Across the front of a sideboard, just under its top, runs a member that ties the two posts, helps carry 500 N and stops the drawers. Measured from its middle, the posts' inner faces are at 590 mm each side, with two 8 x 30 mm dowels 26 mm apart and a 4 mm screw between them, centred 26 mm below the top. A mullion 50 mm wide meets its middle from below, 52 mm under the top, with two dowels 26 mm apart. The top takes 4 mm screws at 160 and 480 mm each side, at 15 degrees from vertical; the posts' screws lie at 15 degrees to the rail's length. All are 30 mm long with 15 mm in the mate, and they and the dowels cross their joints 9 mm behind the frame's front. Drawer pegs rise to 44 mm below the top and, with the drawers shut, stand 248 mm behind the frame's front; they must be stopped after 230 mm of travel, under 200 N a drawer. It is used indoors; 6,000 a year.

The pegs fix the thickness: 248 less 230 leaves 18 mm from the front face to the stopping face. The mullion fixes the height at 52 mm, so the pegs overlap the back by 8 mm.

Pine with its grain along the 1180 mm length is stiff enough. With 500 N midway between post and mullion, 565 mm apart, the rail alone bends 500 x 565³ / (48 x 10,000 x 211,000) = 0.9 mm.

All screws start in slanting pockets in the rear face, so the front stays clean and a driver reaches them from behind. There is one pocket at each end and four along the top edge. Dowel holes are 16 mm deep, a little over half a dowel.

The section is the same along the whole length, with edges rounded to 1.5 mm. It is planed, crosscut, bored in jigs and finished in grey wax.

The model, in CadQuery:

```python
"""Top rail, centred on the origin: the frame's front is at y = -9, and the rail's upper edge, where the top lies, at z = 26."""

import math
import cadquery as cq

WIDTH = 1320
OVERHANG = 20
T, EASE = 18, 1.5  # the rail's thickness; radius of its long edges
CASE_W = WIDTH - 2 * OVERHANG
UPRIGHT = 50
RAIL = 52
RAIL_L = CASE_W - 2 * UPRIGHT
DOWEL_D = 8
DOWEL_PITCH = 26
DOWEL_BORE = 16
SHORT_SCREW = 30
CLEAR_D = 4.5
SINK_D = 8
ACCESS_D = 10
DRILL_POINT = 118
POCKET_SLOPE, POCKET_BITE, POCKET_L = 15, 15, 56  # slanting screws draw the case's joints tight from behind and below
TOP_SCREW_X = (-480, -160, 160, 480)
REAR = (0, 1, 0)
UP = (0, 0, 1)
BOTH = (-1, 1)


def pocket_way(toward, face):
    """The way out of a pocket that opens in face, for a screw that runs toward the mate."""
    slope = math.radians(POCKET_SLOPE)
    return cq.Vector(face) * math.sin(slope) - cq.Vector(toward) * math.cos(slope)


def pocket(point, toward, face):
    """The point lies on the joint, in the middle of the board's thickness."""
    out = pocket_way(toward, face)
    head = cq.Vector(point) + out * (SHORT_SCREW - POCKET_BITE)
    sink = (SINK_D - CLEAR_D) / 2
    drill_point = (ACCESS_D - SINK_D) / 2 / math.tan(math.radians(DRILL_POINT / 2))
    cutter = (
        cq.Workplane("XZ")
        .polyline([
            (0, -POCKET_L),
            (CLEAR_D / 2, -POCKET_L),
            (CLEAR_D / 2, -sink),
            (SINK_D / 2, 0),
            (ACCESS_D / 2, drill_point),
            (ACCESS_D / 2, POCKET_L),
            (0, POCKET_L),
        ])
        .close()
        .revolve(360, (0, 0, 0), (0, 1, 0))
    )
    place = cq.Plane(origin=head, normal=out).location
    return cq.Workplane(obj=cutter.val().moved(place))


length = RAIL_L

rail = (
    cq.Workplane("XY")
    .box(length, T, RAIL)
    .edges("|X")
    .fillet(EASE)
)

# dowel holes in both ends and in the underside
for end in ("<X", ">X"):
    rail = (
        rail.faces(end)
        .workplane(origin=(0, 0, 0))
        .rarray(1, DOWEL_PITCH, 1, 2)
        .hole(DOWEL_D, DOWEL_BORE)
    )
rail = (
    rail.faces("<Z")
    .workplane(origin=(0, 0, 0))
    .rarray(DOWEL_PITCH, 1, 2, 1)
    .hole(DOWEL_D, DOWEL_BORE)
)

for s in BOTH:
    rail = rail.cut(pocket((s * length / 2, 0, 0), (s, 0, 0), REAR))
for x in TOP_SCREW_X:
    rail = rail.cut(pocket((x, 0, RAIL / 2), UP, REAR))

result = rail
```
